- Job: close the top opening of a drone's fuselage over its circuit boards, let in cooling air at 17 m/s, and come off by hand.
- Datum: x from the centreline, y aft from the nose tip, z up from the belly, mm.
- Seat: flat at z 148, from y 318 to 564. The opening in it is x ±36, y 336 to 546. The land at each end is free for holding the hatch.
- Outside: flush with the fuselage, whose crown rises from z 166 to 173 and falls again. Air intakes may stand up to 15 proud.
- A sheet 0.5 thick, x ±35 and y 391 to 531, hangs under the hatch at z 144 and leads air and rain aft.
- A sealed push button, 8 diameter, stands at x 24, y 352, with its shoulder at z 165.
- Suction in cruise: about 5 N.
- Showers and dust. 500 a year.

With 5 N of suction and a finger's push of about 10 N on the button, a light foam moulding is enough, drawn upward off its core. The button is glued into an 8.1 mm bore, over about 6 mm of roof; the push shears the foam there at about 0.07 N/mm², which it bears.

A spigot 4 mm deep drops into the opening with 0.2 mm play all round and stops the hatch sliding. Its underside at z 144 is also the seat for the air sheet. A magnet seat 10 mm across and 3 mm deep lies in the hatch over each end land, at y 327 and 555, and faces a like magnet set flush in the land, so the hatch lifts off without a tool.

The intake is a low scoop from y 400. Its arched throat is 54 mm wide; the crown at z 177.6 stands about 5 mm above the skin ahead of it, and that crescent is the mouth. Inside, the throat widens and is open down to the sheet at z 144. A 7 mm foam wall across the front end of the sheet keeps air and water from running forward to the button. Ahead of the scoop the roof is about 6 mm thick. Over the throat it starts at 3.4 mm at the crown of the lip; behind the throat, from y 469, the scoop is solid and the roof nearly 18 mm thick, thinning aft.

CAD program (build123d, mm):

```python
"""Hatch."""

import functools
import math
from build123d import *

ADD, CUT, KEEP = Mode.ADD, Mode.SUBTRACT, Mode.INTERSECT
ALL = (-1500, 1500)
SNUG = 0.1
FUSELAGE = [(0, 1, 54, 56, 55, 2, 2), (1, 5, 50, 60, 55, 2, 2), (5, 12, 43, 67, 55, 2, 2), (20, 23, 33, 80, 55, 2, 2.1), (60, 39, 21, 98, 55, 2.1, 2.2),
            (115, 52, 12, 117, 57, 2.1, 2.3), (180, 62, 6, 136, 60, 2.1, 2.5), (250, 69, 2, 153, 63, 2.1, 2.7), (330, 72, 0, 167, 67, 2.2, 2.8),
            (410, 72, 0, 173, 70, 2.2, 2.8), (500, 68, 3, 170, 75, 2.2, 2.7), (600, 59, 12, 160, 80, 2.2, 2.4), (720, 48, 26, 147, 84, 2.1, 2.2),
            (860, 37, 40, 133, 86, 2, 2), (1020, 28, 53, 120, 86, 2, 2), (1200, 23, 60, 110, 85, 2, 2), (1340, 20, 62, 103, 82, 2, 2),
            (1395, 14, 68, 95, 81, 2, 2), (1409, 7, 74, 88, 81, 2, 2), (1412, 1, 80, 82, 81, 2, 2)]
SCOOP = [(400, 35, 135, 181, 158, 2.6, 2), (450, 38, 135, 184, 156, 2.5, 2), (510, 36, 135, 178, 153, 2.4, 2), (560, 25, 135, 162, 149, 2.2, 2)]
THROAT_X, THROAT_Z, THROAT_LEAD = 27, (150, 167, 177.6), 1  # the scoop's throat: half width; floor, spring and crown of its arch; start ahead of the lip
POD_WALL = 7
HATCH_Y, HATCH_Z = (318, 564), 148
OPENING_X, OPENING_Y, SPIGOT_Z = 36, (336, 546), HATCH_Z - 4
GUTTER_Y = (391, 531)
GUTTER_WALL = 7
MAGNET_Y, MAGNET_D, MAGNET_T = (327, 555), (10, 6), 3  # the hatch's magnets are the 10 mm ones; the 6 is not used here
BUTTON = (24, 352, 165)


def span(half, mid=0):
    return mid - half, mid + half


def slab(x, y, z):
    (x0, x1), (y0, y1), (z0, z1) = sorted(x), sorted(y), sorted(z)
    return Solid.make_box(x1 - x0, y1 - y0, z1 - z0, Plane((x0, y0, z0)))


def block(x, y, z, mode=ADD):
    add(slab(x, y, z), mode=mode)


def rod(a, b, d, mode=ADD):
    way = Vector(b) - Vector(a)
    add(Solid.make_cylinder(d / 2, way.length, Plane(a, z_dir=way)), mode=mode)


def magnet_seat(at, d=MAGNET_D[1]):
    return Solid.make_cylinder((d + SNUG) / 2, MAGNET_T, Plane(at))


def row_at(rows, knots, s):
    """The row at s, on curves through the given rows that never overshoot them."""
    rates = [[(v - u) / (t1 - t0) for u, v in zip(a, b)] for a, b, t0, t1 in zip(rows, rows[1:], knots, knots[1:])]
    slopes = [rates[0], *([2 * p * q / (p + q) if p * q > 0 else 0 for p, q in zip(a, b)] for a, b in zip(rates, rates[1:])), rates[-1]]
    k = min(max(sum(t <= s for t in knots) - 1, 0), len(rows) - 2)
    h = knots[k + 1] - knots[k]
    t = (s - knots[k]) / h
    return [(1 + 2 * t) * (1 - t) ** 2 * a + t * (1 - t) ** 2 * h * p + t * t * (3 - 2 * t) * b + t * t * (t - 1) * h * q
            for a, b, p, q in zip(rows[k], rows[k + 1], slopes[k], slopes[k + 1])]


def faired(rows, count):
    """Rows that lie closer toward both ends, where the outline turns most."""
    knots = [0]
    for a, b in zip(rows, rows[1:]):
        knots.append(knots[-1] + math.hypot(b[0] - a[0], max(abs(v - u) for u, v in zip(a[1:4], b[1:4]))))
    return [row_at(rows, knots, knots[-1] * (1 - math.cos(math.pi * k / (count - 1))) / 2) for k in range(count)]


def ring(y, half, bottom, top, mid, above, below):
    """24 points round a section, from its widest line."""
    points = []
    for k in range(24):
        c, s = math.cos(k * math.pi / 12), math.sin(k * math.pi / 12)
        n, high = (above, top - mid) if s > 0 else (below, mid - bottom)
        r = (abs(c) ** n + abs(s) ** n) ** (-1 / n)
        points.append(Vector(half * r * c, y, mid + high * r * s))
    return points


def inset(rows, wall):
    return [(y, half - wall, bottom + wall, top - wall, *rest) for y, half, bottom, top, *rest in rows]


def body(rows, count=20):
    rings = [ring(*r) for r in faired(rows, count)]
    return Solid.make_loft([Wire([Edge.make_spline(p[16:] + p[:16], periodic=True, parameters=list(range(25)))]) for p in rings])


@functools.cache
def skin():
    return body(FUSELAGE, 48)


@functools.cache
def room(wall):
    return body(inset(FUSELAGE[3:-3], wall), 30)


@functools.cache
def hatch_outside():
    with BuildPart() as part:
        add(skin())
        block(ALL, (HATCH_Y[0] + 0.4, HATCH_Y[1] - 0.4), ALL, KEEP)
        add(body(SCOOP, 10))
        block(ALL, ALL, (HATCH_Z, 200), KEEP)
        block(span(OPENING_X - 0.2), (OPENING_Y[0] + 0.2, OPENING_Y[1] - 0.2), (SPIGOT_Z, HATCH_Z))
    return part.part


@functools.cache
def hatch_rooms():
    mouth, half, (floor, spring, crown) = SCOOP[0][0], OPENING_X - 6, THROAT_Z
    with BuildPart() as part:
        add(room(POD_WALL - 1))
        block(span(half), (OPENING_Y[0] + 5, OPENING_Y[1] - 5), (HATCH_Z - 10, 200), KEEP)
        block(ALL, (GUTTER_Y[0], GUTTER_Y[0] + GUTTER_WALL), ALL, CUT)  # shuts the gutter's front
        with BuildSketch(Plane.XZ.offset(THROAT_LEAD - mouth)):
            with BuildLine():
                Polyline((-THROAT_X, spring), (-THROAT_X, floor), (THROAT_X, floor), (THROAT_X, spring))
                ThreePointArc((THROAT_X, spring), (0, crown), (-THROAT_X, spring))
            make_face()
        extrude(amount=-70)
        rod((*BUTTON[:2], HATCH_Z), (*BUTTON[:2], 200), 8 + SNUG)
    return part.part


def hatch_magnet_seats():
    return [magnet_seat((0, y, HATCH_Z), MAGNET_D[0]) for y in MAGNET_Y]


with BuildPart() as part:
    add(hatch_outside())
    add(hatch_rooms(), mode=CUT)
    add(hatch_magnet_seats(), mode=CUT)

result = part.part
```
